A servo motor needs its front end: the part that bolts to the machine and carries the shaft's locating bearing. Measured from the mounting face, the machine has four M6 screws on a 100 mm circle on the diagonals, with 7 mm holes, and a recess 3 mm deep for an 80 j6 pilot; the 17 x 47 x 14 bearing lies 7 to 21 mm behind, with a 1.75 mm circlip and a 0.5 mm shim in front of it and room for a 7 mm deep seal of 47 mm; the stator housing's face lies 9.9 mm behind, with a 78 mm bore to be sealed and M4 threads on a 94 mm circle at 30, 120, 210 and 300 degrees. The bearing brings 911 N radially and 255 N of thrust toward the rear, the winding begins 25.3 mm behind the face, with pegs at 35.6 mm radius that stand out to 20.8 mm, and 10,000 are needed a year.

Ten thousand a year and a shape full of hollows suit die casting in A380, with 0.5 mm left on the faces to be turned. The plate is 89.4 mm square.

Four diagonal ribs run from the hub toward the mounting screws; between them are pockets 9 mm deep with 3 mm floors, and the ribs are cored from behind, so the walls stay thin enough to cast soundly. The hub's front wall is 3.2 mm. It widens at the bearing, because the 49.5 mm circlip groove would otherwise leave only 2 mm outside it.

The bearing goes in from the front against a 41 mm shoulder, which takes the rearward thrust. In front of the circlip, 7.25 mm of bore remains for the seal. The M4 heads sit in notches open to the edge: 4 mm of metal lies under each head, and its top is 1.9 mm below the mounting face. A turned spigot, 77.96 mm across with an O-ring groove, centres the stator housing.

The model, in CadQuery:

```python
"""Front flange."""

import math
import cadquery as cq

STOCK = 0.5  # cast on faces that are machined
LEAD_IN = 0.5
EDGE_BREAK = 0.4  # round the cut faces, where a hand meets them
CLEAR_M4 = 4.5
TIE_CIRCLE = 94  # the screws that hold the flange to the stator housing
FRONT_TIES = (30, 120, 210, 300)
SPIGOT_LENGTH, SPIGOT_PLAY = 6, 0.04  # the tolerance bands of the spigot and the housing's bore make it 0.01 to 0.07
GROOVE_WIDE = 2.1
GROOVE_DEEP = 1.15
GROOVE_FROM = 2
SQUARE, SQUARE_R, FLANGE_T, FLANGE_DRAFT = 89.4, 6, 9.9, 1.5
BOLT_CIRCLE, BOLT_HOLE = 100, 7
PILOT_D, PILOT_H, PILOT_BORE = 80, 2.8, 72
HUB_D, HUB_H = 53.4, 2.5
POCKET_FLOOR, POCKET_IN, POCKET_OUT = -9, 30.2, 35
LEDGE = [(27.1, -2, 1.5), (29.7, -4, 1)]  # the hub widens round the bearing: radius, depth and blend of the ledge's root and edge
RIB_TOP, RIB_STEP, RIB_STEP_R, RIB_WIDE = -0.5, 1.2, 29.3, (17.4, 21.6)  # width at the hub and at the pilot
EJECTOR_D, EJECTOR_R, EJECTOR_APART = 5.2, 32.6, 9
NOTCH_FLOOR, NOTCH_R, NOTCH_SLOPE = -5.9, 3.8, 44
FLANGE_WALL, FLANGE_BACK_R, FLANGE_HUB_R, WEB_T = 3, 35, 27, 2.6  # the hollow back
CHANNEL, CORNER_HOLLOW = (40, 42.4), (22.6, 38, 3.2)  # they core out the plate: two radii; x, y and radius
FRONT_BEARING = (17, 47, 14)  # 6303-2RS; the same bore takes the optional 17 x 47 x 7 shaft seal
FRONT_BEARING_AT, FRONT_SHOULDER_D = -7, 41
BORE_CLIP = dict(t=1.75, lug=6.4, b=4.4, hole=2.5, groove=49.5, slot=1.85, gap=10.5)  # DIN 472, 47 x 1.75
SHIM_T = 0.5
BORE_CLIP_FACE = FRONT_BEARING_AT + SHIM_T + BORE_CLIP["t"]  # it lies on the front flank of its groove
FRONT_BORE = 78


def polar(radius, angle):
    return radius * math.cos(math.radians(angle)), radius * math.sin(math.radians(angle))


def outline(corners):
    """A polygon through corners (x, y) or (x, y, radius)."""
    points = [corner[:2] for corner in corners]
    sketch = cq.Sketch().polygon([*points, points[0]])
    for x, y, radius in (corner for corner in corners if len(corner) == 3):
        sketch = sketch.vertices(cq.selectors.NearestToPointSelector((x, y, 0))).fillet(radius).reset()
    return sketch


def turned(corners):
    """Half a section (radius, z), revolved about Z."""
    return cq.Workplane("XZ").placeSketch(outline(corners)).revolve()


def level(z):
    return cq.Workplane("XY", origin=(0, 0, z))


def lofted(low, z_low, high, z_high):
    return level(z_low).placeSketch(low, high.moved(cq.Location(cq.Vector(0, 0, z_high - z_low)))).loft()


def around(tool, start=0):
    """Four of the same about Z."""
    first, *others = [tool.rotate((0, 0, 0), (0, 0, 1), start + 90 * k) for k in range(4)]
    for other in others:
        first = first.union(other)
    return first


def cones(points, z, bottom, top, height):
    """Upright cones that stand at this height."""
    cone = cq.Solid.makeCone(bottom, top, height)
    return level(z).pushPoints(points).eachpoint(lambda spot: cone.moved(spot), True)


def spigot(diameter, face, way):
    """The turned outside of a spigot with its O-ring groove, from the face that it stands on to its lead-in."""
    r = (diameter - SPIGOT_PLAY) / 2
    steps = [(r, 0), (r, GROOVE_FROM), (r - GROOVE_DEEP, GROOVE_FROM), (r - GROOVE_DEEP, GROOVE_FROM + GROOVE_WIDE), (r, GROOVE_FROM + GROOVE_WIDE),
             (r, SPIGOT_LENGTH - LEAD_IN), (r - LEAD_IN, SPIGOT_LENGTH)]
    return [(radius, face + way * z) for radius, z in steps]


def spigot_cut(diameter, face, way, inside, outside):
    """All that the lathe takes off round a spigot: the face, the spigot and its end."""
    end = face + way * SPIGOT_LENGTH
    return turned([(outside, face), *spigot(diameter, face, way), (inside, end), (inside, end + way * 2), (outside, end + way * 2)])


def cut_face(body, z):
    """The widest face that lies at this height."""
    faces = [face for face in body.faces("|Z").vals() if abs(face.Center().z - z) < 0.001]
    return max(faces, key=lambda face: face.BoundingBox().DiagonalLength)


def ties(angles):
    return [polar(TIE_CIRCLE / 2, angle) for angle in angles]


FRONT_SEAT_END = FRONT_BEARING_AT - FRONT_BEARING[2]
FLANGE_PARTING = -FLANGE_T - STOCK
FLANGE_HUB_END = FRONT_SEAT_END - FLANGE_WALL


def notch(radius):
    """The recess for a screw head, open to the flange's edge."""
    x, y = polar(TIE_CIRCLE / 2, FRONT_TIES[1])
    slope, edge = math.radians(NOTCH_SLOPE), SQUARE / 2 + 2
    apex = y - radius / math.tan((math.pi / 2 - slope) / 2)
    return outline([(x - radius, edge), (x - radius, apex, radius), (x - radius + (edge - apex) / math.tan(slope), edge)])


def rib_plan(grow):
    """A diagonal rib of the face, drawn along X."""
    inner, outer = HUB_D / 2 - 3, PILOT_BORE / 2 + 1
    at_hub, at_pilot = RIB_WIDE[0] / 2 + grow, RIB_WIDE[1] / 2 + grow
    return outline([(inner, -at_hub), (outer, -at_pilot), (outer, at_pilot), (inner, at_hub)])


def plate_hollow(shrink, z):
    """A channel in the back of the plate from one screw to the next, wider beside the bolt; the stator housing covers it."""
    inner, outer = CHANNEL[0] + shrink, CHANNEL[1] - shrink
    start, end = FRONT_TIES[0] + 6.5, FRONT_TIES[1] - 8
    middle, wide = (start + end) / 2, 2 * (CORNER_HOLLOW[2] - shrink)
    channel = (
        level(z)
        .moveTo(*polar(outer, start))
        .threePointArc(polar(outer, middle), polar(outer, end))
        .tangentArcPoint(polar(inner, end), relative=False)
        .threePointArc(polar(inner, middle), polar(inner, start))
        .tangentArcPoint(polar(outer, start), relative=False)
        .close()
        .extrude(1)
    )
    corner = level(z).pushPoints([CORNER_HOLLOW[:2]]).slot2D(CORNER_HOLLOW[2] + wide, wide, -25).extrude(1)
    return channel.union(corner).faces("<Z").val().outerWire()


def flange_bore_core():
    """The room that the die's core leaves in the hub."""
    r, shoulder = FRONT_BEARING[1] / 2, FRONT_SHOULDER_D / 2
    return turned([(0, HUB_H), (r - 0.25, HUB_H), (r - 1.05, FRONT_SEAT_END + STOCK), (shoulder, FRONT_SEAT_END + STOCK),
                   (shoulder - 0.3, FLANGE_HUB_END), (0, FLANGE_HUB_END)])


def flange_back_cores():
    """The hollows behind the diagonal ribs, and in the plate beside each bolt."""
    floor, top = POCKET_FLOOR - FLANGE_WALL, RIB_TOP - FLANGE_WALL
    channel = cq.Workplane(obj=cq.Solid.makeLoft([plate_hollow(0, FLANGE_PARTING), plate_hollow(0.35, -FLANGE_WALL - 1)], True))
    channel = channel.faces(">Z").edges().fillet(0.6)
    cores = around(lofted(rib_plan(-2.2), floor, rib_plan(-2.9), top), 45).intersect(
        turned([(FLANGE_HUB_R + 0.7, floor), (FLANGE_BACK_R, floor), (FLANGE_BACK_R - 0.6, top, 1), (FLANGE_HUB_R + 1.3, top, 1)]))
    return cores.union(around(channel))


def flange_pockets(top):
    """The pockets of the face, between the hub, the pilot and the diagonal ribs."""
    ribs = around(lofted(rib_plan(1.2), POCKET_FLOOR - 1, rib_plan(-0.2), HUB_H), 45).intersect(
        turned([(0, POCKET_FLOOR - 1), (SQUARE, POCKET_FLOOR - 1), (SQUARE, RIB_TOP), (RIB_STEP_R, RIB_TOP), (RIB_STEP_R - 0.3, RIB_STEP),
                (0, RIB_STEP)]))  # their stepped tops
    pockets = turned([(HUB_D / 2, HUB_H), *LEDGE, (POCKET_IN, POCKET_FLOOR, 1.5), (POCKET_OUT, POCKET_FLOOR, 1.5), (PILOT_BORE / 2, top),
                      (PILOT_BORE / 2, top + 1), (HUB_D / 2, top + 1)]).cut(ribs)
    rib_roots = [edge for edge in pockets.edges().vals()
                 if edge.BoundingBox().zmin < RIB_TOP - 3 and edge.geomType() != "CIRCLE" and abs(edge.Center().y) > 1]
    return pockets.newObject(rib_roots).fillet(0.8)


def flange_casting():
    back, end, spigot_r, top = POCKET_FLOOR - FLANGE_WALL, -FLANGE_T - SPIGOT_LENGTH - STOCK, FRONT_BORE / 2, PILOT_H + STOCK
    plate = cq.Sketch().rect(SQUARE, SQUARE).vertices().fillet(SQUARE_R)
    pilot = turned([(0, 0), (PILOT_D / 2 + 0.6, 0), (PILOT_D / 2 + 0.4, top), (HUB_D / 2 + 1, top), (HUB_D / 2 + 1, HUB_H), (0, HUB_H)])
    spigot_and_hub = turned([(0, FLANGE_PARTING), (spigot_r + 0.65, FLANGE_PARTING), (spigot_r + 0.35, end), (FLANGE_BACK_R + 0.4, end),
                             (FLANGE_BACK_R, back), (FLANGE_HUB_R + 0.7, back), (FLANGE_HUB_R, FLANGE_HUB_END, 1), (0, FLANGE_HUB_END)])
    webs = (
        level(back)
        .polarArray((FLANGE_HUB_R + FLANGE_BACK_R + 1) / 2, 0, 360, 4)
        .rect(FLANGE_BACK_R - FLANGE_HUB_R + 1.5, WEB_T)
        .extrude(-FLANGE_WALL, taper=4)
    )  # behind the pockets
    ejectors = [polar(EJECTOR_R, 45 + 90 * k + side * EJECTOR_APART) for k in range(4) for side in (1, -1)]
    bolts = [polar(BOLT_CIRCLE / 2, angle) for angle in range(45, 360, 90)]
    return (
        level(FLANGE_PARTING)
        .placeSketch(plate)
        .extrude(FLANGE_T + 2 * STOCK, taper=FLANGE_DRAFT)
        .union(pilot)
        .union(spigot_and_hub)
        .union(webs)
        .cut(flange_pockets(top))
        .cut(cones(ejectors, RIB_TOP - 0.25, EJECTOR_D / 2 - 0.05, EJECTOR_D / 2, 0.25))
        .cut(around(lofted(notch(NOTCH_R), NOTCH_FLOOR, notch(NOTCH_R + 0.45), STOCK)))
        .cut(flange_bore_core())
        .cut(flange_back_cores())
        .cut(cones(bolts, FLANGE_PARTING, BOLT_HOLE / 2 - 0.85, BOLT_HOLE / 2 - 0.25, FLANGE_T + 2 * STOCK))
    )


def flange_turned():
    r, groove, slot_end = FRONT_BEARING[1] / 2, BORE_CLIP["groove"] / 2, BORE_CLIP_FACE - BORE_CLIP["slot"]
    pilot_cut = turned([(SQUARE, 0), (PILOT_D / 2, 0), (PILOT_D / 2, PILOT_H - LEAD_IN), (PILOT_D / 2 - LEAD_IN, PILOT_H), (PILOT_BORE / 2 - 1, PILOT_H),
                        (PILOT_BORE / 2 - 1, PILOT_H + 2), (SQUARE, PILOT_H + 2)])
    bore_cut = turned([(0, HUB_H), (r + LEAD_IN, HUB_H), (r, HUB_H - LEAD_IN), (r, BORE_CLIP_FACE), (groove, BORE_CLIP_FACE), (groove, slot_end), (r, slot_end),
                       (r, FRONT_SEAT_END), (0, FRONT_SEAT_END)])
    return flange_casting().cut(spigot_cut(FRONT_BORE, -FLANGE_T, -1, FLANGE_BACK_R - 1, SQUARE)).cut(pilot_cut).cut(bore_cut)


flange = flange_turned().cut(
    level(FLANGE_PARTING).polarArray(BOLT_CIRCLE / 2, 45, 360, 4).circle(BOLT_HOLE / 2).extrude(FLANGE_T + 2 * STOCK))
bolt_edges = [edge for edge in flange.edges("%CIRCLE").vals() if math.isclose(edge.radius(), BOLT_HOLE / 2)]
flange = flange.newObject(bolt_edges).chamfer(EDGE_BREAK)
flange = flange.newObject(cut_face(flange, PILOT_H).innerWires()).edges().chamfer(EDGE_BREAK)
for z in (0, -FLANGE_T):
    flange = flange.newObject([cut_face(flange, z).outerWire()]).edges().chamfer(EDGE_BREAK)
flange = flange.cut(level(FLANGE_PARTING).pushPoints(ties(FRONT_TIES)).circle(CLEAR_M4 / 2).extrude(FLANGE_T + 2 * STOCK))

result = flange
```
